A 16 g camera hangs between two metal cheeks in a drone's nose, and this part sits between the camera's right side and the right cheek, to damp vibration up to 530 Hz and hold the tilt the pilot sets. Take the camera's pivot screw as datum, y aft and z up: the cheek's window has corners at (3.3, 4.2), (−8.9, 4.2), (−16.4, −5.9), (−13, −14.8), (−1.7, −21.3), (3.8, −21.3), (8, −16.3) and (8, −3.3), rounded 1.6 mm. The cheek's inner face is 1 mm outboard of the camera's side, and the cheek is at least 3 mm thick. Two M2 × 6 screws go into camera threads 3.5 mm deep: one at the pivot, one 16 mm from it that swings from 21.5° aft of straight down to 28.5° forward and must stop there. It works outdoors at up to 40 °C; 2,000 a year.

The camera must not rattle, yet it must turn when the screws are loosened. A soft plug squeezed into the window does this, so I mould it in TPU.

The plug is 0.15 mm larger than the window all round, which takes out all play, and a 0.3 mm chamfer leads it in. It is pressed in from the camera side. A lip 1 mm thick, reaching 1.2 mm past the window, fills the gap between camera and cheek and keeps the plug from passing through.

Plug and lip together are 3.3 mm thick, so a 6 mm screw reaches 2.7 mm into the camera's thread. The pivot has a 2.1 mm hole. The lower screw has an arc slot 2.2 mm wide, whose ends are the stops for the tilt. Tightening both screws squeezes the TPU, and its friction holds the angle. The outer face also has a chevron recess 0.7 mm deep.

CAD program (build123d, mm):

```python
"""Right camera insert. x = 0 is the middle of the camera, whose right side is towards -x; the pivot's axis lies at y = -88.8, z = 34.8."""

import functools
import math
from build123d import *

M2_HOLE = 2.2
LEAD_IN = 0.3
CHEEK_IN = 11
CHEEK_R = 1.1
CHEEK_WINDOW = [(-85.5, 39), (-97.7, 39), (-105.2, 28.9), (-101.8, 20), (-90.5, 13.5), (-85, 13.5), (-80.8, 18.5), (-80.8, 31.5)]
CAMERA_W = 20
CAMERA_PIVOT = (-88.8, 34.8)
TILT_TRAVEL = 25
CAMERA_SCREW_PITCH, CAMERA_SCREW_LEAD = 16, 3.5
INSERT_OUT, INSERT_LIP = 13.3, 1.2
INSERT_GRIP = 0.15  # the soft plug is squeezed all round by the cheek's window, so that the camera can't shake
INSERT_CHEVRON = [(-100.8, 32.8), (-89.8, 26.8), (-83, 27.4), (-83, 25.4), (-89.8, 24.6), (-101.8, 31.2)]


def turned(points, angle, at=(0, 0)):
    c, s = math.cos(math.radians(angle)), math.sin(math.radians(angle))
    return [(at[0] + u * c - v * s, at[1] + u * s + v * c) for u, v in points]


def inset(points, by):
    """The polygon with every side moved inward."""
    if sum(a[0] * b[1] - a[1] * b[0] for a, b in zip(points, points[1:] + points[:1])) < 0:
        by = -by
    out = []
    for a, b, c in zip(points[-1:] + points[:-1], points, points[1:] + points[:1]):
        n, m = (Vector(p[1] - q[1], q[0] - p[0]).normalized() for p, q in ((a, b), (b, c)))
        out.append(tuple(Vector(b) + (n + m) * (by / (1 + n.dot(m))))[:2])
    return out


def outline(points, radius=0):
    with BuildSketch() as sketch:
        Polygon(*points, align=None)
        if radius:
            fillet(sketch.vertices(), radius)
    return sketch.sketch


def at_x(x):
    return Plane.YZ.offset(x)


def lower_camera_screw(tilt):
    """(y, z) of the screw that runs in the slot, with the camera raised by tilt degrees from the middle of its travel."""
    return turned([(0, -CAMERA_SCREW_PITCH)], -CAMERA_SCREW_LEAD - tilt, CAMERA_PIVOT)[0]


def insert_openings():
    with BuildSketch() as sketch:
        with Locations(CAMERA_PIVOT):
            Circle(1.05)
        with BuildLine(mode=Mode.PRIVATE) as path:  # from a level camera, with the screw at the aft end, to one raised 50 degrees
            ThreePointArc(*(lower_camera_screw(t) for t in (-TILT_TRAVEL + 0.3, 0, TILT_TRAVEL - 0.3)))
        SlotArc(path.wire(), M2_HOLE)
    return sketch.sketch


@functools.cache
def make_left_insert():
    with BuildPart() as insert:
        with BuildSketch(at_x(CAMERA_W / 2)):
            add(outline(inset(CHEEK_WINDOW, -INSERT_LIP), CHEEK_R + 0.5 + INSERT_LIP))
        extrude(amount=CHEEK_IN - CAMERA_W / 2)
        with BuildSketch(at_x(CHEEK_IN)):
            add(outline(inset(CHEEK_WINDOW, -INSERT_GRIP), CHEEK_R + 0.5 + INSERT_GRIP))
        extrude(amount=INSERT_OUT - CHEEK_IN)
        chamfer(insert.edges().group_by(Axis.X)[-1], LEAD_IN)
        with BuildSketch(at_x(INSERT_OUT)):
            Polygon(*INSERT_CHEVRON, align=None)
        extrude(amount=-0.7, mode=Mode.SUBTRACT)
        with BuildSketch(at_x(INSERT_OUT)):
            add(insert_openings())
        extrude(amount=-CHEEK_IN, mode=Mode.SUBTRACT)
    return insert.part


piece = make_left_insert()

with BuildPart() as part:
    add(piece)
    mirror(about=Plane.YZ, mode=Mode.REPLACE)

result = part.part
```
